Design the seal for the battery door of an outdoor robot that is hosed down and works from -20 to 60 °C. The door closes an opening 296 mm wide in a front wall that is 330 mm wide between its welded side seams and rounded by 10 mm at its lower corners. Measured up the wall from its lower edge, the opening runs from 10 to 162 mm, with 3 mm corners, and the door covers 0 to 184 mm over the wall's full width. Shut, the door leaves a gap of 4 mm. Wall and door are welded or cut sheet, painted and not machined, so the gap varies. The door is opened at every battery exchange, by hand, with two toggle latches. Yearly need: 25.

Unmachined faces need a soft, thick seal, so I take closed-cell foam, 6 mm free and 4 mm squeezed. A third of squeeze leaves 2 mm to follow a wavy gap, and toggle latches can still close it by hand. Closed cells don't soak up water.

The shape is one frame, cut from sheet without joints. Outside it measures 330 × 178 mm, with corners rounded by 10 mm like the wall's lower ones, so it ends where the welded seams begin. Inside it follows the opening.

That leaves bands 17 mm wide at the sides, 16 mm at the top and 10 mm below, where the opening comes closest to the wall's edge. The top band ends 6 mm below the door's upper edge. The frame is glued to the wall, so it stays put when the door is lifted away.

The model, in build123d:

```python
"""Door gasket."""

from build123d import *

THICK_T = 6
HULL_X = 170
HULL_T = 5
OPENING_X, OPENING_LOW, OPENING_TOP = 148, 10, 162


def panel(x0, x1, y0, y1, r=0, mode=Mode.ADD):
    with Locations(((x0 + x1) / 2, (y0 + y1) / 2)):
        if r:
            RectangleRounded(x1 - x0, y1 - y0, r, mode=mode)
        else:
            Rectangle(x1 - x0, y1 - y0, mode=mode)


def door_opening():
    panel(-OPENING_X, OPENING_X, OPENING_LOW, OPENING_TOP, 3, Mode.SUBTRACT)


with BuildPart() as gasket:
    with BuildSketch():
        panel(HULL_T - HULL_X, HULL_X - HULL_T, 0, OPENING_TOP + 16, 10)
        door_opening()
    extrude(amount=THICK_T)

result = gasket.part
```
